This member ties the two side beams of a tracked chassis together at the rear. It carries half the payload's bolts and both track drives.

- The side beams are 40 wide, with their middles 575 mm each side of the centre. The member lies on top of them. Its ends get 4 mm caps, flush with the beams' outer faces.
- Payload bolts: two vertical M16, 250 mm each side of the centre, each in a welded sleeve of 24 outside. One bolt may press down with 4.9 kN.
- Drive brackets: 20 mm plates, welded upright to the rear face, 386 to 406 mm from the centre. Each brings 6.0 kN of track pull, acting 575 mm from the centre, and a twist of up to 1.6 kN m.
- The payload plane lies 90 mm above the beams, with pads below it.
- Wet, muddy service; 200 a year.

Bending comes with twist here, so a closed square tube suits it: 70 x 70 x 6 in S355, sawn to 1,182 mm. With the caps it spans the beams' full 1,190. At 70 high it leaves 20 for the payload's pads.

One bolt at 4.9 kN bends the tube by 4.9 x 0.325 x 0.825 / 1.15 = 1.14 kN m. At the sleeve's hole, where top and bottom walls lose 24.2 mm, that is about 58 MPa. A drive's pull gives 6.0 x 0.179 = 1.1 kN m at its bracket, near 38 MPa, and its twist adds 33 MPa of shear.

These are low, but each bracket pushes on one narrow strip of a flat wall. Local bending there falls with the square of the thickness, so a 6 mm wall sees 2.25 times less than a 4 mm one.

The sleeve holes go through both walls. A 4 mm vent in the underside lets the capped tube breathe during welding.

The model, in OpenSCAD:

```openscad
// Rear cross member, about its own middle, which lies 35 above the beams. Y runs across the chassis, and Z up.

$fn = 96;
eps = 0.01;

GAUGE = 1150;
WELD_GAP = 0.2;  // a hole is so much wider than the sleeve welded into it
BEAM = [40, 80, 5];
CROSS = [70, 70, 4];
DRIVE_CROSS = [CROSS[0], CROSS[1], 6];
TUBE_CORNER = 1.5;  // outer radius, in walls
CAP_T = 4;
REAR_L = GAUGE + BEAM[0] - 2 * CAP_T;
PAYLOAD_HOLE = 18;
PAYLOAD_Y = 250;
SLEEVE_WALL = 3;
VENT_D = 4;  // under each closed tube

PAYLOAD_SLEEVE_D = PAYLOAD_HOLE + 2 * SLEEVE_WALL;
size = DRIVE_CROSS;
length = REAR_L;
holes = [-PAYLOAD_Y, PAYLOAD_Y];

module rounded_rectangle(width, height, r) {
    offset(r = r)
        square([width - 2 * r, height - 2 * r], center = true);
}

module tube_section(size) {
    width = size[0];
    height = size[1];
    wall = size[2];
    difference() {
        rounded_rectangle(width, height, TUBE_CORNER * wall);
        rounded_rectangle(width - 2 * wall, height - 2 * wall, (TUBE_CORNER - 1) * wall);
    }
}

difference() {
    rotate([90, 0, 0])
        linear_extrude(height = length, center = true)
            tube_section(size);
    for (y = holes)
        translate([0, y, 0])
            cylinder(d = PAYLOAD_SLEEVE_D + WELD_GAP, h = size[1] + 2 * eps, center = true);
    translate([0, 0, -size[1] / 2])
        cylinder(d = VENT_D, h = 3 * size[2], center = true);
}
```
